- Steers a pool cleaner: when it lifts a follower, the track on its side reverses. One cam per side on a common shaft, one turn in 254 s.
- Datum: the shaft's axis. The shaft is 5.9 mm with two flats, 4 mm across; 12.3 mm of it is free, with the follower over the outer 6 mm.
- Follower: a nose of R2 on a sprung arm. Nose centre at R25.0 for forward, at least R30.8 for full reverse mesh, plus a little for play.
- When a reversal ends, the nose must drop at once, although the shaft barely moves; otherwise gear teeth grind tip to tip.
- The sides must reverse in turn, with unequal turns, and straight runs stay under 5 m at 3 m/min.
- Wet, sandy, no grease. 40,000 a year.

A slow shaft can't drop a follower quickly, so the cam is allowed to run ahead of it. Its bore is waisted and gives 16° of free turn on the flats. Past a crest, the follower's spring pushes on the flank, 15° long, and flicks the cam forward.

- Base R23 holds the nose at R25.0. The lobes reach R29.1, so the nose goes to R31.1, 0.3 mm more than full mesh needs. Each crest is an arc about the shaft's axis, so it gives that over its whole length. A flat crest on the long lobe would dip to R28.9 between its ends and leave 0.1 mm, while cam, shaft and arm have 0.2 mm of play.
- Two lobes stand 140° apart, with crests of 14° and 4°, so the turns differ.
- Turned over on the other side, the same piece puts its lobes between these. The sides alternate, and the longest gap is 136°: about 4 m of straight run after crests and flank.
- The track is 5.6 mm wide. The hub is 12 mm long, which keeps the loose cam upright.

Acetal slides well when wet. It is injection moulded with a 2.5 mm web, and two core pins meet midway in the waisted bore.

The part in build123d (millimetres):

```python
"""Cam."""

import math
from functools import cache
from build123d import *

DRAFT = 0.6
WALL = 2.5
LEAD = 0.4  # lead-in of bores and spigots


def polar(centre, radius, angle):
    return centre + Vector(radius, 0).rotate(Axis.Z, angle)


def heading(start, end):
    return math.degrees(math.atan2(end.Y - start.Y, end.X - start.X))


def corner(a, b, opposite):
    """The angle between the sides a and b of a triangle."""
    return math.degrees(math.acos((a * a + b * b - opposite * opposite) / (2 * a * b)))


TOP = Vector(19, 127)
TURBINE = Vector(10, 78)
SHAFT = 5.9
FLAT = 2
MODULE = 1
PINION_Z = 14
WHEEL_Z = 56
RING_Z = 90
SUN_Z = 52
WHEEL_SPAN = MODULE * (PINION_Z + WHEEL_Z) / 2
CAM = Vector(-34, 112)
FORWARD, REVERSE = (heading(TURBINE, TOP) - corner((TOP - TURBINE).length, WHEEL_SPAN, MODULE * z / 2) for z in (RING_Z - PINION_Z, SUN_Z + PINION_Z))
SWING = REVERSE - FORWARD
TAKE_UP = 0.4
CAM_BASE = 23
NOSE_R = 2
NOSE_ARM = 42
NOSE = polar(TURBINE, NOSE_ARM, heading(TURBINE, CAM) + corner((CAM - TURBINE).length, NOSE_ARM, CAM_BASE + NOSE_R))
CAM_LOBE = (polar(TURBINE, NOSE_ARM, heading(TURBINE, NOSE) + SWING + TAKE_UP) - CAM).length - NOSE_R
LOBES = ((28, 7), (-112, 2))  # angle and half the dwell: turns of about 460 and 280 degrees with skid, and straight runs of up to 4 m
LOBE_CREST, LOBE_FLANK = 1.5, 15
CAM_WIDTH = 5.6
CAM_HUB = 12
CAM_PLAY = 0.1
CAM_SNAP = 16  # free turn of a cam on its flats: past a lobe's crest the spring flicks it ahead, and the pinion drops back into the ring at once
ORIGIN = Vector(0, 0)


def wrap(circles, grow=0):
    """Arcs and straights round circles (centre, radius) that are listed anticlockwise."""
    count = len(circles)
    normals = [heading(a, b) - math.degrees(math.acos((p - q) / (b - a).length)) for (a, p), (b, q) in zip(circles, circles[1:] + circles[:1])]
    edges = []
    for k, (centre, radius) in enumerate(circles):
        start, end = normals[k - 1], normals[k]
        following, its_radius = circles[(k + 1) % count]
        edges.append(Edge.make_three_point_arc(*(polar(centre, radius + grow, a) for a in (start, start + (end - start) % 360 / 2, end))))
        edges.append(Edge.make_line(polar(centre, radius + grow, end), polar(following, its_radius + grow, end)))
    return edges


def hull(circles, grow=0):
    return Face(Wire(wrap(circles, grow)))


def patch(*points):
    face = Face(Wire.make_polygon(points))
    return face if face.normal_at().Z > 0 else Face(Wire.make_polygon(points[::-1]))


def oblong(x0, x1, y0, y1):
    return patch((x0, y0), (x1, y0), (x1, y1), (x0, y1))


def prism(outline, start, end, taper=DRAFT):
    """The outline at height start, drawn to height end and narrowing by the taper on its way."""
    with BuildPart() as solid:
        extrude([face if face.normal_at().Z > 0 else -face for face in outline.faces()], amount=abs(end - start))
        if taper:
            draft(solid.faces().filter_by(lambda face: abs(face.normal_at().Z) < 0.5), Plane.XY, taper)
        if end < start:
            mirror(about=Plane.XY, mode=Mode.REPLACE)
    return Pos(0, 0, start) * solid.part


def turned(profile, centre=ORIGIN):
    """The profile (radius, height) turned about Z."""
    with BuildPart() as solid:
        with BuildSketch(Plane.XZ):
            add(patch(*profile))
        revolve(axis=Axis.Z)
    return Pos(centre) * solid.part


def post(centre, diameter, root, tip, lead=0, taper=DRAFT):
    """A round boss or core pin that has its diameter at the tip and widens toward the root."""
    way, radius = math.copysign(1, tip - root), diameter / 2
    end = [(radius, tip - way * lead), (radius - lead, tip)] if lead else [(radius, tip)]
    return turned([(0, root), (radius + abs(tip - root) * math.tan(math.radians(taper)), root), *end, (0, tip)], centre)


def bore(centre, diameter, mouth, floor, lead=LEAD, through=False):
    """A straight seat or pin hole with a lead-in at its mouth, or at both ends."""
    way, radius = math.copysign(1, floor - mouth), diameter / 2
    end = [(radius, floor - way * lead), (radius + lead, floor)] if through else [(radius, floor)]
    return turned([(0, mouth), (radius + lead, mouth), (radius, mouth + way * lead), *end, (0, floor)], centre)


@cache
def make_cam():
    """A long and a short lobe. The left cam is the same piece turned over, so the tracks reverse in turn."""
    hub = SHAFT / 2 + WALL + 0.3
    with BuildPart() as cam:
        with BuildSketch(mode=Mode.PRIVATE) as outline:
            Circle(CAM_BASE)
            for lobe, dwell in LOBES:
                foot, crest = CAM_BASE - 2 * LOBE_CREST, CAM_LOBE - LOBE_CREST
                corners = ((foot, -dwell - LOBE_FLANK), (crest, -dwell), (crest, dwell), (foot, dwell + LOBE_FLANK))
                edges = wrap([(polar(ORIGIN, radius, lobe + angle), LOBE_CREST) for radius, angle in corners])
                # The crest is an arc about the shaft's axis: a flat one would dip by 0.2 in the middle of the long lobe
                arc = Edge.make_three_point_arc(*(polar(ORIGIN, CAM_LOBE, lobe + angle) for angle in (-dwell, 0, dwell)))
                edges[2:5] = [Edge.make_tangent_arc(edges[1] @ 1, edges[1] % 1, arc @ 0), arc, Edge.make_tangent_arc(arc @ 1, arc % 1, edges[5] @ 0)]
                add(Face(Wire(edges)))
        extrude(outline.sketch, amount=CAM_WIDTH)
        for face, floor in ((0, (CAM_WIDTH - WALL) / 2), (CAM_WIDTH, (CAM_WIDTH + WALL) / 2)):
            add(turned([(hub, face), (CAM_BASE - WALL, face), (CAM_BASE - WALL - 0.5, floor), (hub + 0.5, floor)]), mode=Mode.SUBTRACT)
            for lobe, dwell in LOBES:
                add(prism(hull([(polar(ORIGIN, CAM_BASE, lobe + way * dwell), 1.7) for way in (-1, 1)]), face, floor, 5), mode=Mode.SUBTRACT)
        # The hub's bore is waisted, so that the cam can run ahead of the shaft's flats
        end, flat = CAM_WIDTH - CAM_HUB, FLAT + CAM_PLAY / 2
        add(post(ORIGIN, 2 * hub - 0.4, 0, end))
        waist = [Rot(0, 0, way * CAM_SNAP / 2) * prism(oblong(-flat, flat, -SHAFT, SHAFT), end, CAM_WIDTH, 0) for way in (1, -1)]
        add(bore(ORIGIN, SHAFT + CAM_PLAY, end, CAM_WIDTH, through=True) & (waist[0] + waist[1]), mode=Mode.SUBTRACT)
    return cam.part


result = make_cam()
```
